A steering servo moves two rods at once through a two-armed lever on its shaft. Heights are from the shaft's tip, up positive; mm.

- Shaft: 25-tooth spline, Ø5.9 at its foot and 5.4 across the roots, 4 long, narrowing toward the tip by 0.5° a side. The lever must sit without play.
- Case: a boss round the shaft ends at −4.5.
- Fixing: a tapping screw Ø2.6×8, head Ø4.6×1.9. It should enter the shaft by at least 6, and its head must not stand out.
- Rods: on both arms at 14 and 19.2 from the axis. One arm takes Ø2.3 rod ends, the other Ø1.8.
- Load: 0.31 N·m at stall, which is 22 N at an inner hole.
- Room above: up to 8.
- Volume: 200,000 a year.

The lever must be stiff and hold fine spline teeth, so it is moulded in PA6-GF30. Its socket copies the spline 0.03 mm smaller and with the same taper, so the screw wedges it tight.

The socket is 3.5 mm deep. Screwed home, the hub stays 1 mm above the case boss. The hub is 9 mm across, which leaves about 1.5 mm round the socket. A 1.5 mm floor carries the screw head, so the screw enters the shaft by 6.5 mm. The 2.5 mm counterbore hides the head.

The arms are 4 mm thick and 11.6 mm wide at most. At the hub's edge, the 22 N pull gives about 22 × 9.5 / 75 = 3 MPa. Holes are 2.5 mm on the tapered arm and 2 mm on the shouldered one, and narrow by 0.07 mm through the thickness. The different outlines tell the arms apart. All openings follow the mould's pull.

The part in CadQuery (millimetres):

```python
"""Double horn, drawn hub up: z = 0 is the face away from the servo. The shaft's tip meets the socket's floor at z = 4, and z runs against the brief's heights."""

import math
import cadquery as cq

DRAFT = 0.5
COVER_DRAFT = 1
BLEND_R = 0.2
SPLINE_TEETH, SPLINE_D, SPLINE_ROOT_D = 25, 5.9, 5.4  # 25T standard servo spline
SPLINE_GRIP = 0.03  # the horn's socket is this much smaller and wedges on its taper
HORN_SOCKET, HORN_SCREW_HOLE = 3.5, 2.8
HORN_FLOOR, HORN_COUNTERBORE = 1.5, 5.2
MARK_DEPTH = 0.15
DOUBLE_T, DOUBLE_H, DOUBLE_HUB_D = 4, 7.5, 9
DOUBLE_W, DOUBLE_TIP_R, DOUBLE_TIP_Y, DOUBLE_SHOULDER_Y = 11.6, 3.6, 20.1, 13
DOUBLE_HOLES_Y, DOUBLE_HOLES_D = (14, 19.2), (2.5, 2)  # on the tapered and the shouldered arm
DOUBLE_MARK_Y, DOUBLE_MARK_D = 8.5, 4.5


def level(z):
    return cq.Workplane("XY", origin=(0, 0, z))


def lean(height, draft=DRAFT):
    """How far a drafted wall moves in over that height."""
    return height * math.tan(math.radians(draft))


def polar(radius, angle):
    return radius * math.cos(angle), radius * math.sin(angle)


def spline_outline(grip=0):
    """The 25T servo spline; with grip, its socket."""
    step = 2 * math.pi / SPLINE_TEETH
    tooth = [(SPLINE_ROOT_D, -0.4), (SPLINE_D, -0.1), (SPLINE_D, 0.1), (SPLINE_ROOT_D, 0.4)]
    points = [polar((d - grip) / 2, math.pi / 2 + (n + part) * step) for n in range(SPLINE_TEETH) for d, part in tooth]
    return cq.Wire.makePolygon([cq.Vector(x, y, 0) for x, y in points], close=True)


def arm_side(root, root_r, tip, tip_r):
    """The ends of an arm's straight side at +x, from its round root to its round tip."""
    way = math.copysign(1, tip - root)
    slope = (root_r - tip_r) / abs(tip - root)
    across, along = math.sqrt(1 - slope**2), way * slope
    return (root_r * across, root + root_r * along), (tip_r * across, tip + tip_r * along)


half = DOUBLE_W / 2
floor = DOUBLE_H - HORN_SOCKET
(low_root_x, low_root_y), (low_tip_x, low_tip_y) = arm_side(0, half, -DOUBLE_TIP_Y, DOUBLE_TIP_R)
(top_root_x, top_root_y), (top_tip_x, top_tip_y) = arm_side(DOUBLE_SHOULDER_Y, half, DOUBLE_TIP_Y, DOUBLE_TIP_R)

# both arms
horn = (
    level(DOUBLE_T)
    .moveTo(half, 0)
    .lineTo(half, DOUBLE_SHOULDER_Y)
    .tangentArcPoint((top_root_x, top_root_y), relative=False)
    .lineTo(top_tip_x, top_tip_y)
    .threePointArc((0, DOUBLE_TIP_Y + DOUBLE_TIP_R), (-top_tip_x, top_tip_y))
    .lineTo(-top_root_x, top_root_y)
    .tangentArcPoint((-half, DOUBLE_SHOULDER_Y), relative=False)
    .lineTo(-half, 0)
    .tangentArcPoint((-low_root_x, low_root_y), relative=False)
    .lineTo(-low_tip_x, low_tip_y)
    .threePointArc((0, -DOUBLE_TIP_Y - DOUBLE_TIP_R), (low_tip_x, low_tip_y))
    .lineTo(low_root_x, low_root_y)
    .tangentArcPoint((half, 0), relative=False)
    .close()
    .extrude(-DOUBLE_T, taper=COVER_DRAFT)
)

# the hub, blended at its foot and its rim
hub = level(DOUBLE_T).circle(DOUBLE_HUB_D / 2).extrude(DOUBLE_H - DOUBLE_T, taper=COVER_DRAFT)
horn = (
    horn.union(hub)
    .edges("%CIRCLE")
    .filter(lambda e: abs(2 * e.radius() - DOUBLE_HUB_D) < 0.3)
    .fillet(BLEND_R)
)

# the splined socket, with the hole and the counterbore for the horn screw
mouth = spline_outline(SPLINE_GRIP)
bottom = mouth.offset2D(-lean(HORN_SOCKET), "intersection")[0]
socket = cq.Solid.makeLoft(
    [bottom.translate(cq.Vector(0, 0, floor)), mouth.translate(cq.Vector(0, 0, DOUBLE_H))], True
)
horn = (
    horn.cut(cq.Workplane(obj=socket))
    .copyWorkplane(level(0))
    .circle(HORN_SCREW_HOLE / 2)
    .cutBlind(floor)
    .copyWorkplane(level(0))
    .circle(HORN_COUNTERBORE / 2)
    .cutBlind(floor - HORN_FLOOR, taper=COVER_DRAFT)
)

for way, d in zip((-1, 1), DOUBLE_HOLES_D):
    horn = (
        horn.copyWorkplane(level(DOUBLE_T))
        .pushPoints([(0, way * y) for y in DOUBLE_HOLES_Y])
        .circle(d / 2)
        .cutBlind(-DOUBLE_T, taper=DRAFT)
    )

horn = (
    horn.copyWorkplane(level(DOUBLE_T))
    .pushPoints([(0, DOUBLE_MARK_Y), (0, -DOUBLE_MARK_Y)])
    .circle(DOUBLE_MARK_D / 2)
    .cutBlind(-MARK_DEPTH)
)

result = horn
```
